One place on a pipetting robot's deck serves as a small store. Staff must see what is inside without lifting anything, and a plate nest sits on top as its lid.

Datum: the deck's surface, midway between two locating pins.

- Pins: 4 mm in diameter, 4 mm proud, at x = -45 and +45.
- The nest's recess is 134.25 x 94.25 mm with 7 mm corners and 3 mm deep; it must rest 44 mm above the deck.
- Load through the nest: 120 N downward.
- It is lifted out by hand and must return to the same position.
- Dry contents; wiped with mild detergent.
- 120 a year, with no mould.

Contents must be visible and there is no mould, so I print the tub in clear resin. The outside is 134 x 94 x 44 mm, which leaves the nest's recess 0.25 mm of play. That holds only for a print true to size: at the usual ±0.2% the 134 mm can come out 0.27 mm over, and the nest then jams before it is down. So the top 4 mm of the rim is measured after curing, and rubbed down wherever it is over 134.1 x 94.1 mm. That keeps at least 0.15 mm of play, and the nest hides all but the lowest 1 mm of the rubbed band. Walls and floor are 2 mm: the rim carries 120 N over more than 400 mm of length, so thicker walls would only cost resin and clarity.

Position comes from the pins. A print's pitch over 90 mm can't be trusted to a tenth, so only one seat is round. It is drilled to 4.1 mm after printing. The other is a slot 6.5 mm long and 4.6 wide, which takes up the pitch error and only stops rotation. Both have a 0.5 mm lead-in for setting down by hand.

The pins stand higher than the floor is thick, so a boss covers each seat inside, 7 mm high from the deck. The seats stay blind and the floor stays closed.

The part in build123d (millimetres):

```python
"""Clear tub."""

import math
from build123d import *

DECK_PIN, DECK_PIN_OUT, DECK_PIN_APART = (4, 12), 4, 90
PIN_HOLE = DECK_PIN[0] + 0.1  # goes onto a deck pin by hand
PIN_SLOT, PIN_LEAD = (6.5, 4.6), 0.5  # a printed module has a slot for its second pin
TUB = (134, 94, 44)  # after curing, the top 4 mm is measured, and rubbed down wherever it is over 134.1 x 94.1
TUB_WALL = 2
UP = (0, 0, 1)
RIGHT = (1, 0, 0)
REAR = (0, 1, 0)
BOTH = (-1, 1)
CUT = Mode.SUBTRACT


def level(z):
    """Sketch in x and y; extrudes upward."""
    return Plane.XY.offset(z)


def at(point, z=UP, x=None):
    """A place whose z, and x, point the given ways."""
    return Plane(point, x_dir=x or (REAR if abs(Vector(z).X) > 0.5 else RIGHT), z_dir=z).location


def contour(corners):
    """The face inside the corners (u, v), each with a radius if it has a third number."""
    edges, ends = [], []
    for k, (u, v, *radius) in enumerate(corners):
        here = Vector(u, v)
        if not any(radius):
            ends.append((here, here))
            continue
        back, on = [(Vector(*corners[n % len(corners)][:2]) - here).normalized() for n in (k - 1, k + 1)]
        half = math.acos(back.dot(on)) / 2
        reach = radius[0] / math.tan(half)
        ends.append((here + back * reach, here + on * reach))
        edges.append(Edge.make_three_point_arc(ends[-1][0], here + (back + on).normalized() * radius[0] * (1 / math.sin(half) - 1), ends[-1][1]))
    edges += [Edge.make_line(a[1], b[0]) for a, b in zip(ends, ends[1:] + ends[:1]) if (a[1] - b[0]).length > 1e-6]
    face = Face(Wire(edges))
    return face if face.normal_at().Z > 0 else -face


def turned(profile):
    """A body of revolution about z from corners (radius, z)."""
    return Solid.revolve(Plane.XZ * contour(profile), 360, Axis.Z)


def sink_holes(points, way, steps):
    """Holes of the section (diameter, depth), ... from each point along the way."""
    tool = turned([(0, steps[0][1]), *[(d / 2, deep) for d, deep in steps], *[(0, steps[-1][1])] * bool(steps[-1][0])])
    with Locations(*[at(tuple(p), tuple(way)) for p in points]):
        add(tool, mode=CUT)


def drill_point(d, deep):
    return [(d, deep), (0, deep + 0.3 * d)]


SLOT_PINS = [(s * DECK_PIN_APART / 2, 0) for s in BOTH]


def pin_seats(deep, blind=False):
    """A printed module stands on one drilled hole and one slot, which takes up the print's error in their pitch."""
    hole, slot = SLOT_PINS
    sink_holes([(*hole, 0)], UP, [(PIN_HOLE + 2 * PIN_LEAD, 0), (PIN_HOLE, PIN_LEAD), *(drill_point(PIN_HOLE, deep) if blind else [(PIN_HOLE, deep)])])
    for lead, depth, taper in ((0, deep, 0), (PIN_LEAD, PIN_LEAD, 45)):
        with BuildSketch(mode=Mode.PRIVATE) as mouth, Locations(slot):
            SlotOverall(*[size + 2 * lead for size in PIN_SLOT])
        extrude(mouth.sketch, amount=depth, taper=taper, mode=CUT)


with BuildPart() as tub:
    with BuildSketch():
        RectangleRounded(*TUB[:2], 7)
    extrude(amount=TUB[2])
    with BuildSketch(level(TUB_WALL)):
        RectangleRounded(TUB[0] - 2 * TUB_WALL, TUB[1] - 2 * TUB_WALL, 7 - TUB_WALL)
        with Locations(*SLOT_PINS):  # bosses over the deck pins
            Circle(PIN_SLOT[0] / 2 + TUB_WALL, mode=CUT)
    extrude(amount=TUB[2], mode=CUT)
    with BuildSketch(level(DECK_PIN_OUT + 1 + TUB_WALL)), Locations(*SLOT_PINS):
        Circle(PIN_SLOT[0])
    extrude(amount=TUB[2], mode=CUT)
    pin_seats(DECK_PIN_OUT + 0.5, blind=True)

result = tub.part
```
